Centres a clutch drum and its belt pulley on a petrol engine's axis. Heights run up from the lower end of the pilot bearing.

- 0 to 5: pilot bearing, bore 8, seated in the engine's clutch shoe. Its inner ring ends at 10.2 mm diameter; its outer ring begins at 10.8.
- 5 to 9: two screw heads on the shoe, their inner edges 9.5 mm from the axis. They turn at engine speed while the drum may stand still.
- 11 to 17: the drum's web, bore 12.00, to be held fast.
- 17 to 48: pulley, bore 12; the belt pulls sideways with about 400 N at 31.
- 49 to 55: upper bearing, bore 12, in a plate that lifts off for belt changes.
- Drum and pulley are screwed together, so no torque passes through this part.
- Up to 9,800 rpm; 100 a year.

With no torque to carry, this is a stepped pin loaded in bending. The belt's 400 N between two bearings 49.5 mm apart gives 4.8 N m, or 28 MPa in a 12 mm section. I turn it from heat-treated 42CrMo4, mainly so that the bearing seats keep their size.

The steps follow the stack:
- An 8 mm journal, 5 mm long, fills the pilot bearing.
- A 10.5 mm shoulder rests on the inner ring and clears the outer one.
- A 14.5 mm collar, 3 mm thick, stops the drum's web. It passes the shoe's screw heads by more than 2 mm.
- A band of 12.03 mm is pressed into the drum.
- From there to the top the shaft is 11.99 mm, so the pulley slides on and the plate lifts off with its bearing.

The whole shaft is 55 mm long and ends flush with the upper bearing.

The model, in CadQuery:

```python
"""Clutch shaft. The lower end of the pilot bearing, the brief's height 0, lies at z = 443."""

import cadquery as cq

LEAD_IN = 0.5
TOP_PLATE_Z = 492
PULLEY_Z = 460
SHOE_Z = 434
SHOE_T = 14
SHOE_TOP = SHOE_Z + SHOE_T
SHAFT_D = 12
SLIP_D = SHAFT_D - 0.01


def make_clutch_shaft():
    bottom, top = SHOE_TOP - 5, TOP_PLATE_Z + 6
    # (d, z) profile, each standing edge chamfered
    profile = [
        (0, bottom),
        (8 - 2 * LEAD_IN, bottom),
        (8, bottom + LEAD_IN),
        (8, SHOE_TOP),
        (10.5 - 2 * LEAD_IN, SHOE_TOP),
        (10.5, SHOE_TOP + LEAD_IN),
        (10.5, SHOE_TOP + 3),
        (14.5 - 2 * LEAD_IN, SHOE_TOP + 3),
        (14.5, SHOE_TOP + 3 + LEAD_IN),
        (14.5, SHOE_TOP + 6 - LEAD_IN),
        (14.5 - 2 * LEAD_IN, SHOE_TOP + 6),
        (SHAFT_D + 0.03, SHOE_TOP + 6),
        (SHAFT_D + 0.03, PULLEY_Z - 0.5),
        (SLIP_D, PULLEY_Z - 0.5),
        (SLIP_D, top - LEAD_IN),
        (SLIP_D - 2 * LEAD_IN, top),
        (0, top),
    ]
    return (
        cq.Workplane("XZ")
        .polyline([(d / 2, z) for d, z in profile])
        .close()
        .revolve(360, (0, 0), (0, 1))
    )


result = make_clutch_shaft()
```
